A toy figure's body tilts on its two legs; this is the right one. Datum: hip axis at the leg's inner face, x rearward, y up, z outward.

- Hip pin from the body: 8.5 mm to z = 6.7, with a rearward key 3 wide that reaches 5.7 from the axis, up to z = 5.5. Then a 7 mm journal to z = 14.7, with two O-rings of 1 mm cord.
- The body swings 30° each way, must stop there, and must be held by 80 mN·m of friction.
- Against the stop the leg takes 0.7 N·m.
- Foot: a 7.08 mm peg at (11, -40) enters from z = 18.4 inward to 11.4. The leg stands in a gap in the foot's top from x = -3 to 19, at y = -29.5. The foot's inside floor is at y = -51.
- The body stays 13 mm or more from the hip axis; an arm sweeps past at z = 21.8.
- 30,000 a year.

Everything on this leg runs along z, so it is an ABS shell open at the inner face, 18.4 deep with 1.5 walls, and parts in a plain two-half mould.

The hip is a tapered barrel. Its mouth is cut as a sector in which the key swings 30° each way, and the sector's ends are the stops. The load of 0.7 N·m presses on the key's side at about 5 mm from the axis. For that reason the thigh's hollow ends about 6 mm below the hip, which leaves solid wall under the bore.

Behind the sector is a gland 8.6 across. It leaves 0.8 round the journal, so the 1 mm cord is squeezed by a fifth. A 20° ramp, 1.2 long, leads the rings in uncut. The bore beyond is 7.2, free on the journal.

At the ankle a 7.0 socket, 7 deep, takes the foot's peg with a light press. The shank is 22 wide and fills the foot's gap, which stops it turning. A cap over the hip ends at z = 21.4, clear of the arm.

The part in build123d (millimetres):

```python
"""Right leg."""

import functools
import math
from build123d import *

DRAFT = 1
FINE_DRAFT = 0.6  # sides of the key's sector
PLAY = 0.2
GRIP = 2.8  # pegs and sockets are straight so far, and drafted beyond
LEAD = 0.4  # lead-in of pegs and sockets
PEG_D = 7
SOCKET_D = 9.6
RING_BORE = 7
RING_GAP = 0.8
WALL = 1.5
INNER_R = 0.5
HIP_Y = -14
HIP_Z = 132.5
ANKLE_Y, ANKLE_Z = -3, 92.5
HIP_SWING = 30
GLAND_L = 2.7
KEY_R, KEY_W, KEY_L = 5.7, 3, 5.5
RING_RAMP, RING_RAMP_L = 20, 1.2  # degrees and length: it leads the rings from the key's room into their gland
LEG_W, BARREL_R0, BARREL_R1, HIP_CAP_D, HIP_CAP_H = 18.4, 7.5, 5.9, 10.6, 1.9
BARREL_L = 19.5
BARREL_DROP = 6.3  # the thigh's hollow ends so far below the hip, and leaves the wall that bears the key's stop
TENON_Y0, TENON_Y1 = -17, 5
THIGH = ((-19, 131), (-22.5, 118.5), (TENON_Y0, 104.5), (TENON_Y0, 97), (-8, 85), (TENON_Y1, 85), (TENON_Y1, 105), (2.5, 117), (-9, 131))
THIGH_PANEL = ((-16, 124), (-19, 118), (-14.5, 106.5), (1.5, 106.5), (-0.5, 116), (-7, 124))
KNEE_GROOVES = (116.5, 113, 109.7, 106.5)
ANKLE_PEG_L = 7
HIP_GLAND = KEY_L + RING_RAMP_L  # from a leg's inner face to the pin's shoulder, where the rings begin


def tan(degrees):
    return math.tan(math.radians(degrees))


def disc(diameter, at=(0, 0)):
    with BuildSketch() as outline:
        with Locations(at):
            Circle(diameter / 2)
    return outline.sketch


def panel(length, width, radius=0, at=(0, 0)):
    with BuildSketch() as outline:
        with Locations(at):
            RectangleRounded(length, width, radius) if radius else Rectangle(length, width)
    return outline.sketch


def figure(corners, radius=0, inset=0):
    """A polygon, drawn in by inset, with its corners rounded."""
    with BuildSketch() as outline:
        Polygon(*corners, align=None)
        if inset:
            offset(amount=-inset, kind=Kind.INTERSECTION)
        if radius:
            fillet(outline.vertices(), radius)
    return outline.sketch


def drafted(outline, start, end, lean=DRAFT, edge=0):
    """The outline extruded from z = start to z = end, its sides leaning in; edge rounds the far rim."""
    base = Plane((0, 0, start), z_dir=(0, 0, end - start))
    with BuildPart() as prism:
        extrude(outline.moved(Location((0, 0, start))), abs(end - start), dir=base.z_dir)
        if lean:
            draft([face for face in prism.faces() if abs(face.normal_at().Z) < 0.5], base, lean)
        if edge:
            fillet(prism.faces().sort_by(Axis(base.origin, base.z_dir))[-1].edges(), edge)
    return prism.part


def turned(profile):
    """A body of revolution about z, through (radius, z) corners."""
    with BuildPart() as body:
        with BuildSketch(Plane.XZ):
            Polygon(*profile, align=None)
        revolve(axis=Axis.Z)
    return body.part


def socket(diameter, mouth, floor, grip=GRIP):
    """The room of a socket: a lead-in, straight where it grips, then drafted."""
    r, way, depth = diameter / 2, math.copysign(1, floor - mouth), abs(floor - mouth)
    side = [(r + 0.6 * LEAD, 0), (r, LEAD), *[(r, grip)] * (depth > grip), (r - max(depth - grip, 0) * tan(DRAFT), depth)]
    return turned([(0, mouth), *[(x, mouth + way * z) for x, z in side], (0, floor)])


def grooves(corners, heights, length):
    """Half-round cutters that run along z across an outline's front, which the corners give from the top down."""
    cutters = []
    for (x0, y0), (x1, y1) in zip(corners, corners[1:]):
        for y in heights:
            if y1 < y <= y0:
                x = x0 + (x1 - x0) * (y - y0) / (y1 - y0)
                cutters.append(drafted(disc(1.2 + 2 * length * tan(1.2), (x - 0.2, y)), length, 0, 1.2))
    return cutters


def about(corners, y, z):
    return [(a - y, b - z) for a, b in corners]


def key_sector():
    """What the hip pin's key, which points rearward, sweeps."""
    upper = [tuple(Vector(x, KEY_W / 2).rotate(Axis.Z, HIP_SWING))[:2] for x in (0, KEY_R + 2)]
    with BuildSketch() as sector:
        Polygon(*[(x, -y) for x, y in upper], (2 * KEY_R, 0), *upper[::-1], align=None)
        Circle(math.hypot(KEY_R, KEY_W / 2) + PLAY, mode=Mode.INTERSECT)  # clear of the key's corners
    return sector.sketch


def hip_socket():
    """The room of the hip pin: a lead-in, the key's sector, a ramp in its floor, the gland of the rings, the bore of the peg."""
    gland, key_end, gland_start = RING_BORE / 2 + RING_GAP, KEY_L + PLAY / 2, HIP_GLAND + PLAY / 2
    mouth, gland_end = gland + (gland_start - LEAD) * tan(DRAFT), gland_start + GLAND_L
    with BuildPart() as room:
        add(drafted(disc(2 * (gland + RING_RAMP_L * tan(RING_RAMP))), key_end, gland_start, RING_RAMP))
        add(drafted(key_sector(), 0, gland_start, FINE_DRAFT), mode=Mode.INTERSECT)
        add(drafted(key_sector(), 0, key_end, FINE_DRAFT))
        add(turned([(0, 0), (mouth + 0.6 * LEAD, 0), (mouth, LEAD), (gland, gland_start), (gland, gland_end), (0, gland_end)]))
        add(socket(RING_BORE + PLAY, gland_end, BARREL_L))
    return room.part


def thigh_room(inset):
    with BuildPart() as room:
        add(drafted(figure(about(THIGH, HIP_Y, HIP_Z), 2.5 - inset, inset), 0, LEG_W - inset, edge=INNER_R))
        add(drafted(figure(about(THIGH_PANEL, HIP_Y, HIP_Z), 1.5, inset), LEG_W - inset, BARREL_L - inset, 20))
        add(drafted(panel(4 * BARREL_R0, 20, 0, (0, 10 - BARREL_DROP + WALL - inset)), LEG_W, 0), mode=Mode.SUBTRACT)
    return room.part


@functools.cache
def make_right_leg():
    thigh = about(THIGH, HIP_Y, HIP_Z)
    with BuildPart() as leg:
        add(drafted(figure(thigh, 2.5), 0, LEG_W, edge=1))
        add(drafted(figure(about(THIGH_PANEL, HIP_Y, HIP_Z), 1.5), LEG_W, BARREL_L, 20))
        add(turned([(0, 0), (BARREL_R0, 0), (BARREL_R1, BARREL_L), (0, BARREL_L)]))
        add(drafted(disc(HIP_CAP_D), BARREL_L, BARREL_L + HIP_CAP_H, 3, 0.8))
        add(thigh_room(WALL), mode=Mode.SUBTRACT)
        add(grooves(thigh[:3], [z - HIP_Z for z in KNEE_GROOVES], LEG_W), mode=Mode.SUBTRACT)
        add(hip_socket(), mode=Mode.SUBTRACT)
        with Locations((ANKLE_Y - HIP_Y, ANKLE_Z - HIP_Z)):
            add(drafted(disc(SOCKET_D), LEG_W - 1, LEG_W - ANKLE_PEG_L))
            add(socket(PEG_D, LEG_W, LEG_W - ANKLE_PEG_L), mode=Mode.SUBTRACT)
    return leg.part


result = make_right_leg()
```
